Hollow shaft for a robot's forearm roll joint. Positions run forward from the apex of its mitre gears.

At 49 the ring gear slips over the shaft's end, pilot 70, with eight M3 on a 60 circle. A ball bearing 70 × 90 × 10 sits from 52. A crossed roller bearing 90 × 106 × 8 starts at 114, followed by a loose ring 15 long. The fork then centres on 90 for 3 mm, down to a face at 140, and must clamp ring and bearing. It brings eight M6 on a 72 circle, at 42°, 68°, 93° and 118° either side of a 6 mm pin. A liner runs through: 54 across, with a collar 59 × 12 at the front.

Four flat leads, 1.4 thick, roll round the shaft between 77 and 105 inside a 128 drum. They may not bend tighter than 14 mm, and leave forward opposite the pin, at radius 37, with plugs 10 × 24. Loads: 69 N m torque, 110 N m bending. 3,000 yearly.

The leads set the waist of this shaft. Between a 62 mm surface and the 128 drum a lead turns back on a radius of about 16 mm, or a little over 14 in the second layer. With a 54.06 bore for the liner that leaves a 4 mm wall. In 42CrMo4 it is lightly loaded: 110 N m gives 110,000 × 31 / 306,000 = 11 MPa, and the torque less. The cone behind the waist is 12 mm long, so that the 62 begins at 77, with the leads' band. A cone of 14 mm would run on to 79: at 77 the shaft would still be 64 across, and a lead in the second layer would bend there at 13.75 mm, under its 14.

I turn it from tube. The rear journal is 70, with a 76 shoulder just ahead of the ball bearing. At the front a 96 shoulder backs the crossed rollers, and the 90 journal carries bearing, ring and fork. It ends 0.2 mm short of the fork's face, so the whole screw force goes through the ring into the bearing. Both journals and the liner's seat are ground in one holding to run true.

The front flange has M6 threads 15 deep, a reamed pin hole, and a slot 11 × 25 right through for the leads. The slot's ends are round, so a square-cornered plug 10 × 24 does not pass: each corner fouls by 1.6 mm. Squaring the slot would leave only 0.7 mm under the 90 journal, and rounding the plugs' ends would let only the first one through: its lead then takes 1.4 mm of the slot's 11, which leaves 9.6 for the next plug's 10. So I order the leads with their plug housings loose. They go through shaft and fork with only the crimped contacts on, and the housings are clipped on in front of the fork.

CAD program (build123d, mm):

```python
"""Roll shaft."""

import math
from build123d import *

HERE, DOWN = Location(), Rot(180, 0, 0)
LEAD_IN = 0.5
NIP = 0.2  # what clamps a bearing ring stands this far off its other face, so that the ring takes the whole force
PITCH = {3: 0.5, 4: 0.7, 5: 0.8, 6: 1, 8: 1.25, 10: 1.5, 12: 1.75, 16: 2}
DRILL_POINT = 140


def polar(r, angle, x=0, y=0):
    return x + r * math.cos(math.radians(angle)), y + r * math.sin(math.radians(angle))


def ring(circle, count, first=0, x=0, y=0):
    """Points evenly spaced on a bolt circle."""
    return [polar(circle / 2, first + 360 * k / count, x, y) for k in range(count)]


RING_GEAR_Z = (38, 49, 52)
RING_GEAR_CIRCLE = 60
SHAFT_END_D, TUBE_D = 70, 54
GEAR_X = 108
BARREL_X = 230
CHAMBER_X = (174, 214)
ROLL_BEARING = (90, 106, 8)
ROLL_REAR_BEARING = (70, 90, 10)
SHAFT_D, SHAFT_SHOULDER, SHAFT_NOSE, FORK_CIRCLE = 62, 96, 248, 72
FORK_SCREWS = [polar(FORK_CIRCLE / 2, -90 + side * a) for side in (-1, 1) for a in (42, 68, 93, 118)]  # crowded toward the top, so that they pull near the axis; 11 N m, 12 kN each
FORK_DOWEL, FORK_DOWEL_AT = (6, 16), polar(FORK_CIRCLE / 2, -90)
LEAD_SLOT_R = 37
LEAD_SLOT = (11, 7)
LINER_COLLAR = (59, 12)


def spots(at, points, z=0):
    return [at * Pos(x, y, z) for x, y in points]


def turn(profile, at=HERE, mode=Mode.ADD, arc=360):
    """Revolves a profile of (r, z) or (r, z, corner radius) about the z axis of a place."""
    with BuildSketch(Plane(at * Plane.XZ.location)) as half:
        Polygon(*(p[:2] for p in profile), align=None)
        for r, z, radius in (p for p in profile if len(p) == 3):
            fillet(half.vertices().sort_by_distance((r, z, 0))[0], radius)
    revolve(half.sketch, Plane(at).location.z_axis, arc, mode=mode)


def drilled(places, d, depth, counterbore=None, above=0.0):
    """Holes down from each place; a counterbore is (diameter, depth)."""
    mouth = [(counterbore[0] / 2, above), (counterbore[0] / 2, -counterbore[1]), (d / 2, -counterbore[1])] if counterbore else [(d / 2, above)]
    with BuildPart() as drill:
        turn([(0, above), *mouth, (d / 2, -depth), (0, -depth - point(d))])
    with Locations(*places):
        add(drill.part, mode=Mode.SUBTRACT)


def point(d):
    return d / 2 / math.tan(math.radians(DRILL_POINT / 2))


def tapped(places, m, depth, pitch=None):
    """Blind metric threads; the core hole goes three pitches deeper."""
    pitch = pitch or PITCH[m]
    drilled(places, m - pitch, depth + 3 * pitch, (m, depth))


def reamed(places, d, depth):
    """Holes for pins; the drill goes 2 deeper than the reamer."""
    drilled(places, d - 0.2, depth + 2, (d, depth))


def slots(places, d, slide, z0, z1, mode=Mode.SUBTRACT):
    for at in places:
        with BuildSketch(Plane(at * Pos(0, 0, z0))) as slot:
            SlotCenterToCenter(2 * slide, d)
        extrude(slot.sketch, z1 - z0, mode=mode)


RING_GEAR_HOLES = ring(RING_GEAR_CIRCLE, 8, 22.5)


def dowel_hole(dowel):
    return dowel[0], dowel[1] / 2 + 1


def broken(profile):
    """A profile with its marked corners chamfered."""
    points = []
    for before, (r, z, *size), after in zip(profile[-1:] + profile, profile, profile[1:] + profile[:1]):
        for other in (before, after) if size else ():
            reach = size[0] / math.hypot(other[0] - r, other[1] - z)
            points.append((r + (other[0] - r) * reach, z + (other[1] - z) * reach))
        points += [] if size else [(r, z)]
    return points


SHAFT_END, SHAFT_RIM = RING_GEAR_Z[1:]
SHAFT_Z = [x - GEAR_X for x in (CHAMBER_X[1] + 2, BARREL_X - ROLL_BEARING[2], SHAFT_NOSE - NIP)]  # shoulder from and to, nose
LINER_Z = SHAFT_Z[2]
REAR_SHOULDER_Z, REAR_SHOULDER_D, SHAFT_RAMP = SHAFT_RIM + ROLL_REAR_BEARING[2], 76, 12  # the cone ends at 77, where the leads' band begins
LINER_BORE = TUBE_D + 0.06
ROLL_SHAFT = broken([(LINER_BORE / 2, SHAFT_END, LEAD_IN), (SHAFT_END_D / 2, SHAFT_END, LEAD_IN), (SHAFT_END_D / 2, REAR_SHOULDER_Z), (REAR_SHOULDER_D / 2, REAR_SHOULDER_Z),
                     (REAR_SHOULDER_D / 2, REAR_SHOULDER_Z + 3), (SHAFT_D / 2, REAR_SHOULDER_Z + 3 + SHAFT_RAMP), (SHAFT_D / 2, SHAFT_Z[0]), (SHAFT_SHOULDER / 2, SHAFT_Z[0], LEAD_IN),
                     (SHAFT_SHOULDER / 2, SHAFT_Z[1]), (ROLL_BEARING[0] / 2, SHAFT_Z[1]), (ROLL_BEARING[0] / 2, SHAFT_Z[2], LEAD_IN), (LINER_COLLAR[0] / 2, SHAFT_Z[2], LEAD_IN),
                     (LINER_COLLAR[0] / 2, LINER_Z - LINER_COLLAR[1]), (LINER_BORE / 2, LINER_Z - LINER_COLLAR[1])])
GEAR_THREAD, FORK_THREAD = 8, 15
SHAFT_SLOT, SHAFT_SLOT_L = Pos(0, LEAD_SLOT_R, SHAFT_Z[2]), SHAFT_Z[2] - SHAFT_Z[0]

with BuildPart() as shaft:
    turn(ROLL_SHAFT)
    tapped([at * DOWN for at in spots(HERE, RING_GEAR_HOLES, SHAFT_END)], 3, GEAR_THREAD)
    tapped(spots(HERE, FORK_SCREWS, SHAFT_Z[2]), 6, FORK_THREAD)
    reamed([Pos(*FORK_DOWEL_AT, SHAFT_Z[2])], *dowel_hole(FORK_DOWEL))
    slots([SHAFT_SLOT], *LEAD_SLOT, -SHAFT_SLOT_L, 0)

result = shaft.part
```
